To seal and grip a 7.6 mm power cable where it leaves a motor, a nut has to press a rubber ring onto the jacket, tightened by hand and then by spanner. Taking the nut's open end as datum, it stops on a 13.2 mm shoulder at 0 and runs on a spigot with an 11 x 0.75 thread that ends at 5 mm; the ring lies on the spigot's end, 10 mm outside and 2.8 high, with a further 0.7 mm bevelled at 45 degrees. The motor's side lies 8.6 mm from the axis, splashing water is to be expected, and the yearly need is 20,000.

Unfilled PA6 is tough enough for a thin threaded wall and moulds easily. The nut is cored to the thread's minor diameter and the thread is chased afterwards.

The thread runs 5.75 mm deep, past the spigot's end, so the nut reaches its shoulder before the thread runs out. Beyond it a chamber just over 10 mm wide holds the ring. Its 45 degree cone starts at 7.2 mm, while the ring's bevel would start at 7.8. Closing the nut therefore pushes the ring in by 0.6 mm and onto the cable, and the shoulder keeps that squeeze the same each time. The cable leaves through an 8 mm hole.

Outside, 24 grooves over the first 6 mm give the fingers a hold, and a 12 mm hexagon takes the spanner. At 13.9 mm across, the nut turns 1.6 mm clear of the motor's side.

CAD program (build123d, mm):

```python
"""Gland nut."""

from build123d import *

NECK_BORE = 8
GLAND_THREAD, GLAND_PITCH, GLAND_THREAD_L = 11, 0.75, 5  # chased after moulding, for want of an unscrewing core
NUT_D, NUT_H, NUT_AF, NUT_RIB_H, NUT_RIBS = 13.9, 10.2, 12, 6, 24
GLAND_SEAL_D, GLAND_SEAL_H, GLAND_CONE_H, GLAND_SQUEEZE = 10, 2.8, 1, 0.6
ON_BASE = (Align.CENTER, Align.CENTER, Align.MIN)


def outline(corners, plane=Plane.XY):
    """A face through corners (x, y), or (x, y, radius) where the corner is rounded."""
    if sum(a[0] * b[1] - a[1] * b[0] for a, b in zip(corners, [*corners[1:], corners[0]])) < 0:
        corners = corners[::-1]
    radii = [corner[2] if len(corner) == 3 else 0 for corner in corners]
    with BuildSketch(plane) as sketch:
        with BuildLine():
            FilletPolyline(*[corner[:2] for corner in corners], radius=radii, close=True)
        make_face()
    return sketch.sketch


def half_section(corners):
    """Half a section (radius, height), to be revolved about z."""
    return outline(corners, Plane.XZ)


def turned_away(contour, outside):
    """Half a section of what lies outside or inside a contour, to be revolved and cut away."""
    start, end = contour[0], contour[-1]
    return half_section([*contour, (end[0], start[1])] if outside else [*contour, (0, end[1]), (0, start[1])])


def gland_bore(thread_d=GLAND_THREAD):
    """Inside of the gland nut (radius, height): lead-in, thread, seal chamber, cone and the cable's way."""
    mouth, thread, chamber, way = GLAND_THREAD / 2 + 0.1, thread_d / 2, GLAND_SEAL_D / 2, NECK_BORE / 2
    cone = GLAND_THREAD_L + GLAND_SEAL_H - GLAND_SQUEEZE
    return [(mouth, 0), (thread, mouth - thread), (thread, GLAND_THREAD_L + GLAND_PITCH), (chamber + 0.1, GLAND_THREAD_L + GLAND_PITCH + 0.4),
            (chamber + 0.05, cone), (way + 0.05, cone + GLAND_CONE_H), (way, NUT_H)]


thread_d = GLAND_THREAD

with BuildPart() as nut:
    with BuildSketch():
        Circle(NUT_D / 2)
    extrude(amount=NUT_RIB_H, taper=0.5)
    with PolarLocations(NUT_D / 2 + 0.25, NUT_RIBS, 180 / NUT_RIBS):
        Cone(0.55, 0.65, NUT_RIB_H, align=ON_BASE, mode=Mode.SUBTRACT)
    with BuildSketch(Plane.XY.offset(NUT_RIB_H)):
        RegularPolygon(NUT_AF / 2, 6, major_radius=False, rotation=30)
        Circle(NUT_D / 2 - 0.1, mode=Mode.INTERSECT)
    extrude(amount=NUT_H - NUT_RIB_H, taper=0.5)
    revolve(turned_away(gland_bore(thread_d), False), mode=Mode.SUBTRACT)

result = nut.part
```
